The floating head of a pool robot has to sit level, or it binds in its swivel. Its battery stands ahead of the swivel axis, so a counterweight goes behind.

- Needed: a moment of about 8 kg·mm, centred 38 mm behind the axis.
- It stands on a 3 mm steel plate and is held by one countersunk M3 x 10 screw from below, on its own centre line.
- A plastic floor, 2.5 mm thick, surrounds its foot with a round hole of 25.6 mm.
- A circuit board lies 69 mm above the plate; its soldered side needs 10 mm of air.
- The chamber is sealed and dry, but may see condensation.
- Price matters more than looks.

A moment of 8 kg·mm at 38 mm takes 0.21 kg. The hole in the floor suggests round bar, and 25 mm stock drops in with 0.3 mm to spare all round.

Mild steel is dense enough: 491 mm² × 55 mm × 7.85 g/cm³ = 0.21 kg. At 55 mm high it stays 14 mm below the board, so a costlier, denser metal would gain nothing.

The bar is sawn to length, and its outside stays as drawn. A jig guides one hole into the end, drilled 2.5 mm wide and 11 mm deep, then tapped M3 for 8.5 mm. The screw reaches about 7 mm in, so it clamps before it runs out of thread. Tumbling takes off the saw burrs, which could cut a wire, and zinc plating is enough against condensation.

The part in CadQuery (millimetres):

```python
"""Head weight. The origin is the middle of its foot, 38 mm behind the swivel axis; z is up."""

import cadquery as cq

WEIGHT = (25, 55)
WEIGHT_TAP = (3, 8.5, 2.5, 11)

thread, thread_depth, drill, drill_depth = WEIGHT_TAP
weight = (
    cq.Workplane("XY")
    .circle(WEIGHT[0] / 2)
    .extrude(WEIGHT[1])
    .cut(cq.Workplane("XY").circle(thread / 2).extrude(thread_depth))
    .cut(cq.Workplane("XY").circle(drill / 2).extrude(drill_depth))
)

result = weight
```
